In a laboratory instrument, a hot block rises through a window in a spill tray. Something must close the gap around it so that spilt liquid stays in the tray.

Heights are from the tray's top face; everything is centred on the block.

- Tray: aluminium, 1.5 mm thick, window 80 x 116 mm with 9 mm corner radii.
- Block: 74 x 110 mm with 6 mm corner radii and smooth upright sides. When down, its sides run from -26.5 to +4.5 mm. It rises 25 mm.
- The gap must be closed at every height of the block, against liquid 2 mm deep.
- Drag on the block: 10 N at most, either way.
- Moving parts pass 10 mm above the tray.
- Block at up to 96 °C; water, reagents and 70 % ethanol.
- 500 a year.

The gap is 3 mm a side and the block slides 25 mm, so a thin lip that wipes its sides is simpler than a bellows. EPDM stands the heat, water and ethanol. Moulding gives the lip in one piece, and with every face upright or narrowing toward the top, the mould opens straight.

A 1.5 mm deep spigot fills the tray's window and locates the ring. A foot 1 mm thick reaches 6 mm onto the tray, for bonding.

The lip is about 0.8 mm thick and leans in at 18° to the block. Its free opening is 0.4 mm inside the block's outline on each side, so it stays bent against it. It touches between 3.5 and 3.8 mm above the tray: below the block's top edge at +4.5 mm when down, and above its lower edge at -1.5 mm when up. Dry drag is estimated at 7 N going down and 3 N going up, still to be tested.

The model, in CadQuery:

```python
"""Spill dam. Closes the tray's window, to which it is bonded. Its thin lip stands at 18 degrees to the block and bends away from it, so it can't wedge
below a friction of 1.9. It grips with 4 N in all; dry, it drags 7 N as the block sinks and 3 N as it rises"""

import cadquery as cq

TRAY_T = 1.5
WINDOW_GAP, DAM_FOOT, DAM_T, DAM_H = 3, 6, 1, 3.8  # the heater rises through a window, and a rubber dam's lip wipes its sides
LIP_T, LIP_LAND, LIP_GRIP, LIP_ROOT = 0.85, 0.3, 0.4, 1.2  # the lip's land lies so far inside the block's outline, its root so far outside
BLOCK = (74, 110, 15)
BLOCK_CORNER = 6


def round_the_block(gap, z=0):
    """The heating block's outline, grown by gap, about the block's middle."""
    outline = cq.Sketch().rect(BLOCK[0] + 2 * gap, BLOCK[1] + 2 * gap).vertices().fillet(BLOCK_CORNER + gap)
    return outline.moved(cq.Location(cq.Vector(0, 0, z)))


def dam_outside():
    """A spigot in the tray's window, a foot on the tray, and the lip's back."""
    lean = (LIP_ROOT + LIP_GRIP) / (TRAY_T + DAM_H - LIP_LAND)
    spigot = cq.Workplane("XY").placeSketch(round_the_block(WINDOW_GAP)).extrude(-TRAY_T)
    foot = cq.Workplane("XY").placeSketch(round_the_block(WINDOW_GAP + DAM_FOOT)).extrude(DAM_T)
    lip = (
        cq.Workplane("XY")
        .placeSketch(*[round_the_block(LIP_ROOT + LIP_T - lean * (TRAY_T + z), z) for z in (DAM_T, DAM_H)])
        .loft(ruled=True)
    )
    return spigot.union(foot).union(lip)


def dam_inside():
    sections = ((LIP_ROOT, -TRAY_T), (-LIP_GRIP, DAM_H - LIP_LAND), (-LIP_GRIP, DAM_H))
    return cq.Workplane("XY").placeSketch(*[round_the_block(gap, z) for gap, z in sections]).loft(ruled=True)


result = dam_outside().cut(dam_inside())
```
